- A thin steel strip seals a linear module and passes through its carriage. This roller rides in the carriage and holds the strip up while it runs over.
- Datum: the axle, a ground and hardened steel pin of 3 mm, held still.
- The strip is 0.1 mm thick and 80 mm wide. Its underside must pass 5 mm above the datum.
- The carriage leaves a notch 42 mm wide for the roller.
- Screw heads stand 6.9 mm below the datum.
- Only the strip's own spring presses on it. The strip passes at up to 2 m/s, in both directions.
- Dry and dusty, no lubrication, and the strip must not be scratched.
- Needed: 600 a year.

At 2 m/s a 10 mm roller turns at 3,800 rpm, and its bore rubs on the pin at 0.6 m/s. The load is only the strip's spring, so no ball bearing is needed. Acetal runs dry on hardened steel and is softer than the strip.

The 10 mm diameter follows from the strip's height above the axle and leaves 1.9 mm to the screw heads. A length of 41 mm gives 0.5 mm of play at each end of the notch.

The roller is turned from rod. Its 3.15 mm bore is 13 diameters long, so it is drilled from both ends to meet in the middle. The 0.15 mm of clearance keeps it free on the pin. Both mouths of the bore are countersunk for the pin to enter, and the outer corners have a 0.5 mm chamfer, so no sharp edge runs on the strip.

CAD program (build123d, mm):

```python
"""Lift roller, drawn standing on end: the axle's centre line is the z axis, and one end face lies on z = 0."""

from typing import NamedTuple
from build123d import *

LEAD_IN = 0.5
ROLLER_NOTCH = 42
ROLLER_D = 10
ROLLER_PLAY = 0.5
ROLLER_BORE = 3.15
LIFT_ROLLER_L = ROLLER_NOTCH - 2 * ROLLER_PLAY
UP = (0, 0, 1)
DOWN = (0, 0, -1)
ON = (Align.CENTER, Align.CENTER, Align.MIN)
UNDER = (Align.CENTER, Align.CENTER, Align.MAX)


class Holes(NamedTuple):
    """Like holes in one face: their mouths, the way that face looks, and the drill's size and depth."""
    at: list
    way: tuple
    d: float
    depth: float
    through: bool = False
    thread: float = 0
    fit: float = 0  # reamed to this size
    length: float = 0  # of thread or fit
    seat_d: float = 0
    seat: float = 0
    sink: float = 0  # diameter of a 90 degree countersink


def facing(way, points):
    """Places whose z axis points that way."""
    return [Location(Plane(origin=p, x_dir=(0, 1, 0) if way[0] else (1, 0, 0), z_dir=way)) for p in points]


def drill(*patterns):
    """Cuts the holes into the part that is being built."""
    for holes in patterns:
        with Locations(*facing(holes.way, holes.at)):
            for d, depth in ((holes.d, holes.depth), (holes.thread or holes.fit, holes.length), (holes.seat_d, holes.seat)):
                if d:
                    Cylinder(d / 2, depth, align=UNDER, mode=Mode.SUBTRACT)
            if holes.sink:
                Cone(holes.d / 4, holes.sink / 2, holes.sink / 2 - holes.d / 4, align=UNDER, mode=Mode.SUBTRACT)


def sleeve(outside, bore, length, edge=0.3):
    with BuildPart() as ring:
        Cylinder(outside / 2, length, align=ON)
        chamfer(ring.edges().filter_by(GeomType.CIRCLE), edge)
        if bore:
            Cylinder(bore / 2, length, align=ON, mode=Mode.SUBTRACT)
    return ring.part


length = LIFT_ROLLER_L
bored = LIFT_ROLLER_L / 2

with BuildPart() as body:
    add(sleeve(ROLLER_D, 0, length, LEAD_IN))
    drill(*(Holes([(0, 0, z)], way, ROLLER_BORE, bored, sink=ROLLER_BORE + 0.6) for z, way in ((0, DOWN), (length, UP))))

result = body.part
```
